Tyre for the rear wheel of a 33 kg rover that steers by skidding. There is no air in it; a foam ring, made to fit, will fill it.

- Outside diameter: 152 mm, fixed by the arm's geometry.
- Rim: two halves that close from either side; seat 111 mm across and 67.6 mm wide between lips that rise to at least 114 mm.
- Room: a drum, 108 mm across, and the arm's fork beside it stand 41 mm inboard of the tyre's middle plane.
- Load: 162 N upright at worst, 65 N sideways when skidding, 8 N·m of drive torque.
- Ground: gravel, mud and wet grass, in rain. It must not creep on the rim.
- 80 a year.

Skidding scrubs the tread, and wet grass needs edges that bite. Natural rubber of about 60 Shore A suits both. It is pressed in a mould over a loose core, which leaves the hollow for the foam.

The carcass is 5.5 mm thick, but only 3.6 mm where each sidewall leaves its bead. It is 73.7 mm wide, so it clears the drum and the fork by 4 mm. The bore is 2.5 % smaller than the rim's seat: 108.2 mm stretched onto 111. Each bead is 5.5 mm wide and can be bonded. The 8 N·m of torque then asks only 0.04 MPa of the bond.

The tread has 24 zigzag grooves, two grooves round the tyre, and 24 notches on each shoulder. The zigzag grooves are 2.9 mm deep at the crown and leave 2.6 mm of rubber beneath. Their walls slope by 32° round the tyre, so the tread comes out of the mould without tearing if the mould's ring opens outward in six segments: no groove then lies more than 30° off the draw. Two halves drawn along the axle would catch in the grooves.

The model, in CadQuery:

```python
"""Rear tyre."""

import math
import cadquery as cq

FRONT_TYRE_R, REAR_TYRE_R = 100, 76
SCALE = REAR_TYRE_R / FRONT_TYRE_R  # the rear wheel is the front one, smaller
BEAD_R, BEAD_HALF, TYRE_HALF, TYRE_T, TREAD, BLOCKS, GROOVE_Z, GROOVE_W = 73, 44.5, 48.5, 5.5, 2.5, 24, 26, 3
TYRE_WIDEST_R, TYRE_EDGE_R, TYRE_EDGE_Z, TREAD_DRAFT = 87, 96.5, 40, 32
RIM_LIP = 77
BEAD_STRETCH = 0.025  # a tyre's bore is this much smaller than its rim; its beads are bonded to the bare seats and lips
SIDES = (-1, 1)


def carcass(inset):
    """The tyre's round body about its middle plane, or what lies inset under its skin."""
    k = SCALE
    bead, lip, wide, edge = BEAD_HALF * k - inset, (RIM_LIP + 1) * k, TYRE_HALF * k - inset, TYRE_EDGE_Z * k - 0.45 * inset
    wall_r, edge_r, crown = TYRE_WIDEST_R * k - 0.2 * inset, TYRE_EDGE_R * k - 0.9 * inset, REAR_TYRE_R - inset
    bore = BEAD_R * k * (1 - BEAD_STRETCH)
    return (
        cq.Workplane("XZ")
        .moveTo(lip, -bead)
        .lineTo(bore, -bead)
        .lineTo(bore, bead)
        .lineTo(lip, bead)
        .threePointArc((wall_r, wide), (edge_r, edge))
        .threePointArc((crown, 0), (edge_r, -edge))
        .threePointArc((wall_r, -wide), (lip, -bead))
        .close()
        .revolve(360, (0, 0, 0), (0, 1, 0))
    )


def around(tool, start_angle=0):
    """Copies of a cutter, one for each tread block, round the z axis."""
    shape = tool.val()
    return cq.Workplane("XY").polarArray(0, start_angle, 360, BLOCKS).eachpoint(lambda loc: shape.moved(loc))


def tyre_form():
    """The tyre's outside, with its tread."""
    k, r, w, band = SCALE, REAR_TYRE_R, GROOVE_W * SCALE, GROOVE_Z * SCALE
    zigzag = [(-4 * k, -band), (4 * k, -0.3 * band), (-4 * k, 0.3 * band), (4 * k, band)]
    floor, flare = 0.25 * w, 2 * TREAD * math.tan(math.radians(TREAD_DRAFT))

    def zigzag_band(half):
        return [(y - half, z) for y, z in zigzag] + [(y + half, z) for y, z in zigzag[::-1]]

    chevron = (
        cq.Workplane("YZ")
        .workplane(offset=r - TREAD - 0.4)
        .polyline(zigzag_band(floor))
        .close()
        .workplane(offset=2 * TREAD)
        .polyline(zigzag_band(floor + flare))
        .close()
        .loft(ruled=True)
    )

    shoulder = cq.Plane(cq.Location(((TYRE_EDGE_R - 1) * k - TREAD * 0.6, 0, (TYRE_EDGE_Z - 1) * k), (0, -28, 0)))
    notch = (
        cq.Workplane(shoulder)
        .polyline([(0, -0.6 * w), (2 * TREAD, -0.6 * w - flare), (2 * TREAD, 0.6 * w + flare), (0, 0.6 * w)])
        .close()
        .extrude(8.5 * k, both=True)
    )

    form = carcass(0)
    low = r - TREAD - 1.6 * k
    for side in SIDES:
        groove = cq.Workplane("XY").workplane(offset=side * band - w / 2).circle(r + 1).circle(low).extrude(w)
        form = form.cut(groove)
    form = form.cut(around(chevron))
    for tool in (notch, notch.mirror("XY")):
        form = form.cut(around(tool, 180 / BLOCKS))
    return form


result = tyre_form().cut(carcass(TYRE_T))
```
